- One of two uprights that guide a track's idler and hold the first roller, on either side of an 80 mm wide side tube.
- Datum: the idler's axis with a new track taut. "Behind" is toward the tube.
- The idler's fork has two M12 bolts on the axis's level, at 0 and 45 mm behind. It slides 50 mm back and 10 mm forward, then is clamped.
- The tube is 40 mm high, its top 40 mm below the datum and its end 117 mm behind.
- An 8 mm thrust plate stands on it, front face 151 mm behind, top 36 mm above the datum. A spanner must reach the 24 mm nut at its back.
- The roller's M12 axle end is 242 mm behind and 159.5 mm below; it goes in from below and pushes up with up to 0.75 kN.
- A 40 mm square cross beam meets the inner uprights, centred 222 mm behind and 60 mm below.
- The track's inside passes 68 mm from the idler's axis and 49 mm below the roller's.
- 400 a year; mud and grit.

Everything this piece does lies in one plane, so it is a flat 6 mm S355 plate, laser-cut and welded to the tube.

One slot, 117 x 13 mm, takes both fork bolts. Its ends stop them after 50 mm back and 10 mm forward. The nose round it reaches 41 mm ahead of the idler's axis, inside the track's 68.

The roller's slot is 12.5 mm wide and opens downward. The ground's load pushes the axle into its closed end, and a flared mouth helps it in. A 28 mm radius of plate surrounds it, clear of the track.

The top edge backs the thrust plate to within 2 mm of its top, ends 4 mm behind it, then drops to 7 mm above the tube, so a spanner gets to the locknut. Below that the plate stays deep enough to back the whole end of the cross beam.

CAD program (build123d, mm):

```python
"""Idler cheek. x runs behind, toward the tube, and y up from the ground. The datum, the idler's axis, is at (IDLER_Y, WHEEL_Z), which is (-462, 240)."""

import math
from build123d import *

WHEEL_Z = 240  # sprocket and idler axes
SPROCKET_Y = 473
ROLLER_Y = [-220 + 160 * k for k in range(5)]
PITCH = 50
LINKS = 50
LUG_TOP = 20
INNER_FACE = -11
TEETH = 10
PITCH_R = TEETH * PITCH / (2 * math.pi)
ROLLER_R = 50
SINK = 0.5  # of a loaded wheel into the rubber
ROLLER_Z = LUG_TOP - INNER_FACE + ROLLER_R - SINK
AXLE_BOLT = 12
AXLE_SLOT, SLOT_FLARE = 12.5, 3  # the roller axle's ends go into open slots and bear on the slots' closed ends
CLEAR = {3: 3.4, 5: 5.5, 6: 6.6, 8: 9, 10: 11, 12: 13, 16: 17.5}
SIDE_FROM = -345
FRAME_Z = 180
PLATE, HEAVY_PLATE = 6, 8
LOBE_R = 28
NOSE_R = 36
LEG_TOP = (26, 186, 8)
SLIDE = 50  # back from where a new track is taut
SLIDE_SPARE = 10  # more slot in front, for a worn one
FORK_GUIDE = 45
THRUST_AT = 151


def wrap(circles):
    """A line laid counter-clockwise round circles (x, y, r); r < 0 makes a hollow corner. For each circle: its arc's first heading and sweep, and the straight that follows."""
    ways = []
    for (x0, y0, r0), (x1, y1, r1) in zip(circles, circles[1:] + circles[:1]):
        apart = math.hypot(x1 - x0, y1 - y0)
        ways.append((math.atan2(y1 - y0, x1 - x0) - math.asin((r1 - r0) / apart), math.sqrt(apart**2 - (r1 - r0) ** 2)))
    hands = [math.copysign(1, r) for _, _, r in circles]
    return [(ways[k - 1][0], hand * (hand * (ways[k][0] - ways[k - 1][0]) % math.tau), ways[k][1]) for k, hand in enumerate(hands)]


def on_circle(circle, heading, grow=0):
    x, y, r = circle
    return x + (r + grow) * math.sin(heading), y - (r + grow) * math.cos(heading)


def outline(circles, grow=0):
    """The face inside that line, grown all round."""
    arcs = [[on_circle(circle, first + sweep * f, grow) for f in (0, 0.5, 1)] for circle, (first, sweep, _) in zip(circles, wrap(circles))]
    with BuildSketch() as shape:
        with BuildLine():
            for arc, following in zip(arcs, arcs[1:] + arcs[:1]):
                ThreePointArc(*arc)
                Line(arc[-1], following[0])
        make_face()
    return shape.sketch


def pitch_line(idler_y):
    bend = ROLLER_Z - LUG_TOP
    return [(idler_y, WHEEL_Z, PITCH_R), (ROLLER_Y[0], ROLLER_Z, bend), (ROLLER_Y[-1], ROLLER_Z, bend), (SPROCKET_Y, WHEEL_Z, PITCH_R)]


def taut_idler():
    """Where the idler stands when the track is taut."""
    y = -SPROCKET_Y
    for _ in range(8):
        loop = pitch_line(y)
        y += (sum(r * sweep + straight for (_, _, r), (_, sweep, straight) in zip(loop, wrap(loop))) - LINKS * PITCH) / 1.8
    return y


IDLER_Y = taut_idler()


def plate(corners, thickness, holes=(), slots=()):
    """A flat plate inside the rounded corners, with holes (x, y, d) and slots (sketches)."""
    shape = outline(corners)
    with BuildPart() as part:
        extrude(shape, thickness)
        for x, y, d in holes:
            with Locations((x, y)):
                Hole(d / 2)
        for slot in slots:
            extrude(slot, thickness, both=True, mode=Mode.SUBTRACT)
    return part.part


def open_slot(x, y, turn, width, length):
    """A slot from that point to a plate's edge, where its mouth flares."""
    side = [(0, width / 2), (length - 2.5 * SLOT_FLARE, width / 2), (length + 1, width / 2 + SLOT_FLARE)]
    with BuildSketch() as slot:
        with Locations(Pos(x, y) * Rot(0, 0, turn)):
            Circle(width / 2)
            Polygon(*[(along, -across) for along, across in side], *reversed(side), align=None)
    return slot.sketch


def axle_slot(y, z):
    """It opens toward the track, whose load holds the axle against its end."""
    way = 1 if z > FRAME_Z else -1
    return open_slot(y, z + way * (AXLE_SLOT - AXLE_BOLT) / 2, way * 90, AXLE_SLOT, LOBE_R)


first, back = ROLLER_Y[0], IDLER_Y + THRUST_AT + HEAVY_PLATE + 4  # behind this a spanner reaches the locknut
corners = [(IDLER_Y - SLIDE_SPARE / 2, WHEEL_Z, NOSE_R), (SIDE_FROM + 10, 164, 14), (first - 60, 125, -25), (first, ROLLER_Z, LOBE_R), (first + LEG_TOP[0], 199, LEG_TOP[2]), (back + 25, 232, -25), (back - 10, WHEEL_Z + NOSE_R - 10, 10)]
blank = plate(corners, PLATE, slots=[axle_slot(first, ROLLER_Z)])
with BuildPart() as cheek:
    add(blank)
    with BuildSketch():  # the slot's ends stop the fork's bolts
        with Locations((IDLER_Y + (FORK_GUIDE + SLIDE - SLIDE_SPARE) / 2, WHEEL_Z)):
            SlotOverall(FORK_GUIDE + SLIDE + SLIDE_SPARE + AXLE_BOLT, CLEAR[AXLE_BOLT])
    extrude(amount=PLATE, mode=Mode.SUBTRACT)

result = cheek.part
```
